The left drive wheel of a floor robot hangs on a swinging gear case. Design the case; a separate cover closes it at z 12. Datum: pivot axis at the case's inner face, x toward the axle, y up, z outward, mm.

- Gear axes at x 14, 32 and 54.8; largest tip radii 11.4, 14.8 and 18.6; gears between z 2 and 12. The first two turn on 2 mm pins.
- Motor on the pivot axis, inboard of z 0: 24.4 across, 30.8 long, two M3 screws 17 apart. Its centring boss, 6.4 across, stands 1.7 out of its face.
- Axle bush: 12 outside, 8 long, inboard of z 0.
- Pivot bearing: bore 28.7, z -25.7 to -23.5.
- A spring hook, 4.8 inside, pulls with 18 N at (-8.4, 19.9), z 5.7.
- Tyre load 12 N, peak thrust 17 N, centred at z -11.5.
- At rest x slopes 9.5° down toward the axle, and the tyre's load holds the arm up against a stop just above (72.8, 15), from z 10.8 outward.
- From there the arm swings 29° down, then must stop on the front wall of its well: 16.3 from the pivot, on the side away from the axle, and 15 below it.
- Indoor dust and hair; 50,000 a year.

Bearing, motor, gears and axle must hold their centres to each other, so one moulding carries them all. ABS is stiff enough for these loads and shrinks little. The mould parts at the inner face.

The case tapers from radius 15.2 at the pivot to 21.4 at the axle. With draft, the wall is 1.6 mm at the rim and 1.9 mm at the floor, and the largest gear has over 0.8 mm of room.

The motor lies inside a sleeve whose bore narrows from 25.3 mm at its mouth to 24.7 mm at the motor's face. The sleeve's end, 28.5 mm across, is the pivot journal, so motor and bearing share the same length. A step to 30.2 mm stops the arm from sliding inward.

The bush sits on six crush ribs in a 16 mm boss. The gear pins press into holes of 1.97 mm.

The spring's post is 4.7 mm thick. At 3.7 mm from its root, 18 N gives 67 N mm, or about 7 MPa. A rounded heel of 3 mm radius beside the pivot meets the wall at full drop. Three screw holes take the cover. The ear round the upper one by the axle also meets the stop at rest.

The part in CadQuery (millimetres):

```python
"""Left arm."""

from math import acos, asin, atan2, cos, degrees, hypot, radians, sin, tan
import cadquery as cq

WALL = 2
DRAFT, RIB_DRAFT, DEEP_DRAFT = 1, 0.7, 0.6
BIG_CLEAR = 3.2
SMALL_PILOT = 1.75
PRESS = 0.03
CRUSH = 0.2
SIDES = (1, -1)  # above and below the pivot
AXLE_Y = 6
AXLE_Z = 35
WHEEL_STAGES = [(0.5, 12, 44), (0.6, 12, 48), (0.8, 12, 45)]  # module, pinion, wheel
GEAR_X = [sum(m * (a + b) / 2 for m, a, b in WHEEL_STAGES[:k]) for k in (1, 2, 3)]
ARM_L, ARM_X, ARM_DEPTH, ARM_NOSE_R, ARM_TAIL_R, ARM_DROP = GEAR_X[2], 127.5, 12, 15.2, 21.4, 29
PIVOT_Z = 44
ARM_TILT = degrees(asin((PIVOT_Z - AXLE_Z) / ARM_L))
PIVOT_Y = AXLE_Y - ARM_L * cos(radians(ARM_TILT))
ARM_SCREWS = [(-9.6, 0), (ARM_L + 18, 15), (ARM_L + 18, -15)]
ARM_LUG = (-8.4, 19.9)
LUG_D = 4.7
WELL_X = (104, 144.5)
WELL_Y = (-64.5, 45)
BUSH = (8, 12, 8)
MOTOR_HOLES = 17


def discs(d, places, z=0):
    return cq.Workplane("XY", origin=(0, 0, z)).pushPoints(places).circle(d / 2)


def polar(r, angle, at=(0, 0)):
    return at[0] + r * cos(radians(angle)), at[1] + r * sin(radians(angle))


def link(a, ra, b, rb, z=0):
    """The outline of a taut band round two circles."""
    way = degrees(atan2(b[1] - a[1], b[0] - a[0]))
    spread = degrees(acos((ra - rb) / hypot(b[0] - a[0], b[1] - a[1])))
    near = [polar(ra, way + t, a) for t in (spread, 180, -spread)]
    far = [polar(rb, way + t, b) for t in (-spread, 0, spread)]
    return (
        cq.Workplane("XY", origin=(0, 0, z))
        .moveTo(*near[0])
        .threePointArc(near[1], near[2])
        .lineTo(*far[0])
        .threePointArc(far[1], far[2])
        .close()
    )


def seat(part, d, at, mouth, floor):
    """The seat of a bush or bearing: a drafted bore with six straight crush ribs, which begin behind a lead-in.
    The ribs centre it and keep it from turning; a shoulder and the next piece on its shaft shut it in."""
    depth = floor - mouth
    ribs = (
        cq.Workplane("XY", origin=(*at, floor))
        .polarArray(d / 2, 15, 360, 6)
        .rect(1, 1.6)
        .extrude(0.6 - depth)
        .cut(discs(d - CRUSH, [at], mouth).extrude(depth))
    )
    return part.cut(discs(d + 0.36, [at], mouth).extrude(depth, taper=RIB_DRAFT)).union(ribs)


def arm_plan(inset=0, z=0):
    return link((0, 0), ARM_NOSE_R - inset, (ARM_L, 0), ARM_TAIL_R - inset, z)


def arm_ear(at):
    return link(at, 2.7, (ARM_L + 0.85 * (at[0] - ARM_L), 0.85 * at[1]), 2.7)


HEEL_R, HEEL_DEPTH = 3, 15  # at full drop the heel meets the well's front wall, this far below the pivot
HEEL_REACH = WELL_Y[0] + HEEL_DEPTH * tan(radians(DEEP_DRAFT)) + HEEL_R - PIVOT_Y
ARM_HEEL = polar(hypot(HEEL_REACH, HEEL_DEPTH), degrees(atan2(-HEEL_DEPTH, HEEL_REACH)) + ARM_TILT + ARM_DROP)
GEAR_PINS = [(x, 0) for x in GEAR_X[:2]]  # each is shut in between two blind holes


def make_left_arm():
    """The gear case that carries the wheel."""
    hollow = ARM_DEPTH - WALL
    collar_z = WELL_X[0] + 0.5 - ARM_X
    end_z = WELL_X[0] - 2.3 - ARM_X

    # case, heel and ears
    part = arm_plan().extrude(ARM_DEPTH, taper=DRAFT)
    part = part.union(link((0, 0), 7, ARM_HEEL, HEEL_R).extrude(ARM_DEPTH, taper=DRAFT))
    for at in ARM_SCREWS[1:]:
        part = part.union(arm_ear(at).extrude(ARM_DEPTH, taper=DRAFT))
    part = part.cut(
        link([0.84 * v for v in ARM_HEEL], 1.8, ARM_HEEL, 1.2, ARM_DEPTH).extrude(-hollow, taper=DRAFT)
    )

    # lug with its rim
    rim = (
        link((0, 0), 9, ARM_LUG, 3.4)
        .extrude(-7, taper=DRAFT)
        .cut(link((0, 0), 7.2, ARM_LUG, 1.6).extrude(-7, taper=-DRAFT))
    )
    part = (
        part.union(link((0, 0), 9, ARM_LUG, 3.4).extrude(WALL))
        .union(rim)
        .union(discs(LUG_D, [ARM_LUG], 1).extrude(ARM_DEPTH + WALL - 1, taper=0.55))
    )

    # gear space, which leaves a boss for the nose screw
    boss = link(ARM_SCREWS[0], 2.3, (-20, 0), 2.3, ARM_DEPTH).extrude(-hollow, taper=-DRAFT)
    part = part.cut(arm_plan(1.8, ARM_DEPTH).extrude(-hollow, taper=DRAFT).cut(boss))

    # pivot tube, axle boss and pin bosses
    part = (
        part.union(discs(31, [(0, 0)]).extrude(collar_z, taper=DRAFT))
        .union(discs(28.5, [(0, 0)], collar_z).extrude(end_z - collar_z, taper=DRAFT))
        .union(discs(16, [(ARM_L, 0)]).extrude(-BUSH[2], taper=DRAFT))
        .union(discs(5, GEAR_PINS).extrude(-2.2))
        .cut(discs(25.3, [(0, 0)], end_z).extrude(-end_z, taper=RIB_DRAFT))
    )
    part = seat(part, BUSH[1], (ARM_L, 0), -BUSH[2], 0)

    # holes for shafts, motor screws, pins and case screws
    return (
        part.cut(discs(6.6, [(0, 0)]).extrude(WALL))
        .cut(discs(9, [(ARM_L, 0)]).extrude(WALL))
        .cut(discs(BIG_CLEAR, [(0, s * MOTOR_HOLES / 2) for s in SIDES]).extrude(WALL))
        .cut(discs(2 - PRESS, GEAR_PINS, -1).extrude(WALL + 1))
        .cut(discs(SMALL_PILOT + 0.08, ARM_SCREWS, ARM_DEPTH).extrude(-7, taper=0.55))
    )


result = make_left_arm()
```
